- Closes the left side of a drone's body, joins three covers to the frame, and backs two clips that hold folded arms.
- Datum: x forward from body centre, z up from the ground.
- Frame posts and cover lugs lie behind it, 2 mm inside the covers' outer faces. Their M2.5 threads are at (30, 319), (14, 357), (−70, 376), (2, 376), (99, 256), (−99, 256) and (−99, 319).
- Arm clips: M2.5 screws at (−30, 319), into a frame post, and at (−30, 357), into a nut 5 mm across flats behind the panel. Each is pulled outward with 50 N or more when its arm is pulled free.
- Arm roots 35 mm high leave the body ahead of x = 80 at z = 319, and behind x = −80 at z = 357.
- A leg fitting up to 40 mm wide leaves at x = 0, below z = 264.
- Covers meet it at x = −111 and 116, narrowing below z = 280 to −105 and 104 at the foot (z = 243.5). The canopy meets it at z = 381, sloping from x = 17 down to z = 339.5 in front.
- Showers and knocks; 150 a year.

This is a flat cover with light loads, so a routed sheet does the job without a mould. Phenolic laminate is about half as heavy as aluminium and stiff enough for a 50 N clip. Only the upper clip pulls on the panel itself. Taken as a strip 40 mm wide between screws 84 mm apart, the panel sees about 40 MPa at 50 N and bears 100 MPa or more, so it holds at twice that pull. It is 2 mm thick, which brings it flush with the covers.

Seven holes are countersunk for M2.5 screws, so no heads stand out beside the folded arms. The heads sink about 1.6 mm and leave a little straight hole below. The two clip holes are 3.4 mm and plain, because the clip's own foot lies over them. The slack lets the upper clip line up with its arm, and the lower screw find its thread in the post.

The root openings are 35.6 mm high, 0.3 mm clear above and below. They run out to the panel's ends, so the panel goes on sideways after the roots are fixed. The leg opening is 41.2 mm wide and open at the bottom. Inner corners have a 1.7 mm radius for the cutter.

The model, in CadQuery:

```python
"""Left panel."""

import cadquery as cq

ROOT_H, PLATE_T, PANEL_T = 35, 3, 2
LOW_Z = 319  # front arms
HIGH_Z = LOW_Z + ROOT_H + PLATE_T  # rear arms
BELLY_Z = 243.5
MID_Z = LOW_Z + ROOT_H / 2
BAY_Z = MID_Z + PLATE_T
CLEAR = {2: 2.4, 2.5: 2.9, 3: 3.4, 4: 4.5, 6: 6.4}  # ISO 273 clearance holes
CSK = 2.24  # ISO 10642 head over thread diameter
PANEL_REAR, PANEL_FRONT, PANEL_TOP, PANEL_BREAK, PANEL_KNEE = -111, 116, 381, 17, 280
PANEL_FOOT = (-105, 104)
ROOT_NOTCH_X, LEG_NOTCH = 79, (41.2, 267.2)
CANOPY_LUGS, CANOPY_LUG_Z, COVER_LUG_X, COVER_LUG_Z = (-70, 2), 376, 99, 256
POST_X = 30
UPPER_POST_X = 14

FRAME_SCREWS = [(POST_X, LOW_Z), (UPPER_POST_X, HIGH_Z)]
CANOPY_SCREWS = [(x, CANOPY_LUG_Z) for x in CANOPY_LUGS]
NOSE_SCREWS = [(COVER_LUG_X, COVER_LUG_Z)]
TAIL_SCREWS = [(-COVER_LUG_X, COVER_LUG_Z), (-COVER_LUG_X, LOW_Z)]
CLIP_POINTS = [(-POST_X, HIGH_Z), (-POST_X, LOW_Z)]


def from_below(points):
    """The points as seen on the underside, where y is reversed."""
    return [(x, -y) for x, y in points]


def make_left_panel():
    """Lies flat, with the body's x and z as its x and y; its outside is at z = 0."""
    leg_x, leg_top = LEG_NOTCH[0] / 2, LEG_NOTCH[1]
    low, high = [(z - ROOT_H / 2 - 0.3, z + ROOT_H / 2 + 0.3) for z in (LOW_Z, HIGH_Z)]
    edge = [(PANEL_FOOT[0], BELLY_Z), (-leg_x, BELLY_Z), (-leg_x, leg_top), (leg_x, leg_top), (leg_x, BELLY_Z), (PANEL_FOOT[1], BELLY_Z), (PANEL_FRONT, PANEL_KNEE),
            (PANEL_FRONT, low[0]), (ROOT_NOTCH_X, low[0]), (ROOT_NOTCH_X, low[1]), (PANEL_FRONT, low[1]), (PANEL_FRONT, BAY_Z), (PANEL_BREAK, PANEL_TOP),
            (PANEL_REAR, PANEL_TOP), (PANEL_REAR, high[1]), (-ROOT_NOTCH_X, high[1]), (-ROOT_NOTCH_X, high[0]), (PANEL_REAR, high[0]), (PANEL_REAR, PANEL_KNEE)]
    # the inner corners of the leg notch and the root notches
    notch_corners = cq.selectors.BoxSelector(
        (-ROOT_NOTCH_X - 1, BELLY_Z + 1, -1), (ROOT_NOTCH_X + 1, PANEL_TOP - 1, PANEL_T + 1)
    )
    return (
        cq.Workplane("XY")
        .polyline(edge)
        .close()
        .extrude(PANEL_T)
        .edges("|Z")
        .edges(notch_corners)
        .fillet(1.7)
        .faces("<Z")
        .workplane(origin=(0, 0, 0))
        .pushPoints(from_below(FRAME_SCREWS + CANOPY_SCREWS + NOSE_SCREWS + TAIL_SCREWS))
        .cskHole(CLEAR[2.5], CSK * 2.5, 90)
        .pushPoints(from_below(CLIP_POINTS))
        .hole(CLEAR[3])
    )


result = make_left_panel()
```
